Each of the two drive gearboxes in our toy rover needs an outer wall, so 100,000 a year. The left and right gearboxes are mirror images.

Take the drive shaft's axis as datum, x forward, z up. The wall holds:

- the drive shaft's bush, 6 mm, at (0, 0)
- a plain layshaft bush, 4 mm, at (12.9, 6.3)
- the 1.4 mm end of a gear pin at (12.9, 18.9)
- three riveted spacers with 2.5 mm ends at (-11.5, 10.5), (27, 0) and (24.5, 27.5)

A child leaning on a rear corner pushes the drive bush upward with up to 228 N. A tube under the roof, 7.6 mm across, comes down over x = 0 to 25.7 mm above the axis, to hold the wall down. The motor's screws lie behind the wall at (-2, 18.3) and (6, 32.1), and a driver must reach both from outside. The hull's rear wall is at x = -18.5, its floor at z = -12.7.

A flat plate has no hand, so one stamping serves both gearboxes. I blank and pierce it in one stroke of a compound die, which fixes all the gear centres together, and ream the drive bush's seat.

Galvanised steel 0.8 mm thick is enough: 228 N on the 6 mm bush is 228 / (6 x 0.8) = 48 MPa. The top edge, at z = 25.5, meets the roof's tube after 0.2 mm of lift, which relieves the spacers; whether so thin an edge dents the tube has to be tested.

The outline runs from x = -16.5 to 32 and from z = -6 up, which leaves 3 mm of steel under the drive bush. Behind x = 11 the top stays at 25.5, so the upper motor screw is open to the driver. Further forward it rises to 33 to take in the top spacer. A 4.5 mm hole gives access to the lower screw. Corners are rounded to 4 mm.

CAD program (FreeCAD, mm):

```python
"""Side plate. Flat, with the rover's x and z as its x and y. The origin is on the floor under the rover's middle axle; the drive shaft's axis is at (-123, 24.5)."""

import math
import FreeCAD as App
import Part
from FreeCAD import Vector

SIDES = (1, -1)  # left, right
DRIVE_X = -123
END_Z = 24.5
RADAR_X = -94
MODULE = 0.5
MESH_PLAY = 0.1
PINION_Z, WHEEL_Z, LAST_PINION_Z, OUTPUT_Z = 10, 40, 12, 45
WORM_MODULE = 1
WORM_PITCH_D = 8
WORM_WHEEL_Z = 24
FAST_CENTRES = MODULE * (PINION_Z + WHEEL_Z) / 2 + MESH_PLAY
SLOW_CENTRES = MODULE * (LAST_PINION_Z + OUTPUT_Z) / 2 + MESH_PLAY
LAY_X = RADAR_X - (WORM_PITCH_D + WORM_MODULE * WORM_WHEEL_Z) / 2 - MESH_PLAY
LAY_ANGLE = math.degrees(math.acos((LAY_X - DRIVE_X) / SLOW_CENTRES))
LAY_Z = END_Z + SLOW_CENTRES * math.sin(math.radians(LAY_ANGLE))
PIN_Z = LAY_Z + FAST_CENTRES
MOTOR_ANGLE = 150
MOTOR_X = LAY_X + FAST_CENTRES * math.cos(math.radians(MOTOR_ANGLE))
MOTOR_Z = PIN_Z + FAST_CENTRES * math.sin(math.radians(MOTOR_ANGLE))
SHEET = 0.8
SPACERS = ((-134.5, 35), (-96, 24.5), (-98.5, 52))
CHEEK_NOSE_X = -93.5
PLATE_REAR, PLATE_FRONT, PLATE_FOOT, PLATE_REAR_TOP, PLATE_FRONT_TOP, PLATE_R = -139.5, -91, 18.5, 50, 57.5, 4
PLATE_STEP_XS = (-112, -103)
DRIVER_HOLE = 4.5
SPACER_END_D = 2.5
PIN_END_D = 1.4
LAY_BUSH_D = 4
BUSH_D = 6
MOTOR_SCREW_R = 8


def sin(degrees):
    return math.sin(math.radians(degrees))


def cos(degrees):
    return math.cos(math.radians(degrees))


def toward(at, angle, distance, aside=0):
    """The point that lies a distance from another at an angle, and aside to the left of that line."""
    return at[0] + distance * cos(angle) - aside * sin(angle), at[1] + distance * sin(angle) + aside * cos(angle)


def motor_screws():
    return [toward((MOTOR_X, MOTOR_Z), MOTOR_ANGLE, 0, side * MOTOR_SCREW_R) for side in SIDES]


def frame_holes():
    """x, z and diameter of the holes that the gearbox's inner wall and this plate share."""
    return [(DRIVE_X, END_Z, BUSH_D), (LAY_X, PIN_Z, PIN_END_D + 0.05), *[(x, z, SPACER_END_D + 0.1) for x, z in SPACERS]]


def side_plate_corners():
    return [(PLATE_REAR, PLATE_FOOT), (PLATE_FRONT, PLATE_FOOT), (CHEEK_NOSE_X, PLATE_FRONT_TOP),
            (PLATE_STEP_XS[1], PLATE_FRONT_TOP), (PLATE_STEP_XS[0], PLATE_REAR_TOP), (PLATE_REAR, PLATE_REAR_TOP)]


def side_plate_holes():
    """A driver passes the last hole to the motor's lower screw, so a motor can be changed."""
    return frame_holes() + [(LAY_X, LAY_Z, LAY_BUSH_D), (*motor_screws()[0], DRIVER_HOLE)]


points = [Vector(x, y, 0) for x, y in side_plate_corners()]
plate = Part.Face(Part.makePolygon(points + points[:1])).extrude(Vector(0, 0, SHEET))
plate = plate.makeFillet(PLATE_R, [e for e in plate.Edges if e.BoundBox.ZLength > SHEET / 2])
plate = plate.cut([Part.makeCylinder(d / 2, SHEET + 2, Vector(x, y, -1)) for x, y, d in side_plate_holes()])

result = plate
Part.show(result)
```
